In a belt drive that moves one axis of a measuring machine, this shaft turns at 150 rpm in two 6001 bearings (12 × 28 × 8 mm) at z = 0 to 8 and 80 to 88 mm along its axis, and passes on up to 6.7 N·m with frequent reversals. A driven pulley with a 12 mm bore sits at z = −41 to −13 and an output pulley, also of 12 mm bore, at z = 94 to 122, each held by an M4 set screw, at z = −37 and 98; their belts pull sideways with up to 300 N at z = −23 and 500 N at z = 112. Production is 180 shafts a year.

The output belt overhangs its bearing most: 500 N × 28 mm = 14 N·m, which gives 83 MPa in a 12 mm shaft. Torque adds about 20 MPa of shear. C45 steel carries that with a good margin, so the bearings and pulleys can share one diameter.

The journals are 12 mm k6, so that the inner rings sit tight and do not creep. Between the bearings the shaft is 16 mm. This makes a shoulder for each inner ring and still stays below the ring's outside, clear of the balls and the outer ring.

Each set screw bears on a flat 0.5 mm deep. The flat keeps the screw from slipping round, though its grip at 6.7 N·m, or 1.1 kN at the shaft's surface, is still to be tested. A burr on the flat does not jam the pulley. Small chamfers at the ends lead bearings and pulleys on. It is turned from bright bar, each journal in a collet.

The model, in build123d:

```python
"""Drive shaft."""

from functools import cache
from build123d import *

BEARING_SPAN = 80
SHAFT_D = 12
SHAFT_END = -41
HUB_L = 8
FLANGE_T = 1.5
TOOTH_FACE = 17
BELT_PLANE = 112
PULLEY_MID = HUB_L + FLANGE_T + TOOTH_FACE / 2
CUT = Mode.SUBTRACT


def block(x0, x1, y0, y1, z0, z1, mode=Mode.ADD):
    with Locations((x0, y0, z0)):
        Box(x1 - x0, y1 - y0, z1 - z0, align=Align.MIN, mode=mode)


def outline(points, radii=0):
    """A polygon with a radius at each corner."""
    radii = radii if isinstance(radii, list) else [radii] * len(points)
    if sum(a[0] * b[1] - a[1] * b[0] for a, b in zip(points, points[1:] + points[:1])) < 0:
        points, radii = points[::-1], radii[::-1]
    with BuildSketch() as shape:
        Polygon(*points, align=None)
        for point, radius in zip(points, radii):
            if radius:
                fillet(shape.vertices().sort_by_distance((*point, 0))[0], radius)
    return shape.sketch


PULLEY_Z = BELT_PLANE - PULLEY_MID


@cache
def make_drive_shaft():
    r, top = (SHAFT_D + 0.01) / 2, BELT_PLANE + 10  # 12 k6 for the 6001 bearings
    with BuildPart() as shaft:
        revolve(Plane.XZ * outline([(0, SHAFT_END), (r - 0.5, SHAFT_END), (r, SHAFT_END + 0.5), (r, 8), (8, 8), (8, BEARING_SPAN), (r, BEARING_SPAN), (r, top - 0.5), (r - 0.5, top), (0, top)]))
        for z in (SHAFT_END, PULLEY_Z):  # flats for the set screws
            block(SHAFT_D / 2 - 0.5, 8, -r, r, z, z + HUB_L, CUT)
    return shaft.part


result = make_drive_shaft()
```
